A tracked sprayer of 271 kg sometimes has to be dragged out of a row with its tracks locked, uphill too; allow for 3 kN, pulled anywhere from level to 30 degrees upward. Design the point at its rear where a hook or shackle pin up to 25 mm thick is attached. It joins the hull's 3 mm rear plate, whose lower edge is 82 mm above the ground and meets a 2.5 mm floor there. A service cover on the same plate begins 100 mm above the ground and must still come off. Mud and stones are normal, and the yearly need is 100.

A flat plate lying level, just above the hull's floor, passes the pull into the floor's sheet instead of bowing the thin rear plate. I cut it from 8 mm S235 by laser and weld it on. It occupies 84 to 92 mm above the ground, so it stays below the service cover.

The hole is 28 mm, for a 25 mm pin, with its centre 32 mm behind the plate. At least 14 mm of metal surrounds it.

The foot spreads to 110 mm because an upward pull bends the plate there. At 30 degrees, 1.5 kN acts at the hole's outer edge, 46 mm out: 69 Nm on 110 x 8² / 6 = 1,173 mm3 is 59 MPa. The hull's thin sheets behind the weld have to take this moment too, and are the weaker place; a pull test must prove them. The sides taper to a 40 mm end with 20 mm corners, which leaves nothing sharp to catch the crop.

CAD program (FreeCAD, mm):

```python
"""Tow eye.

z = 0 is its underside, 84 mm above the ground; y = 0 is the outer face of the hull's rear plate, and +y points to the rear.
"""

import FreeCAD as App
import Part
from FreeCAD import Vector

EYE_T, EYE_HOLE, EYE_REACH, EYE_FOOT = 8, 28, 32, 110  # thickness, hole, hole's centre from the rear plate, width at the plate

s = Part.makePolygon([
    Vector(-EYE_FOOT / 2, 0, 0),
    Vector(EYE_FOOT / 2, 0, 0),
    Vector(EYE_HOLE / 2 + 6, EYE_REACH + EYE_HOLE, 0),
    Vector(-EYE_HOLE / 2 - 6, EYE_REACH + EYE_HOLE, 0),
    Vector(-EYE_FOOT / 2, 0, 0),
])
p = Part.Face(s).extrude(Vector(0, 0, EYE_T))

# upright edges at the rear end
corners = [e for e in p.Edges
           if abs(e.CenterOfMass.y - (EYE_REACH + EYE_HOLE)) < 0.01
           and abs(e.CenterOfMass.z - EYE_T / 2) < 0.01]
p = p.makeFillet(20, corners)

p = p.cut(Part.makeCylinder(EYE_HOLE / 2, EYE_T + 2, Vector(0, EYE_REACH, -1)))

result = p
Part.show(result)
```
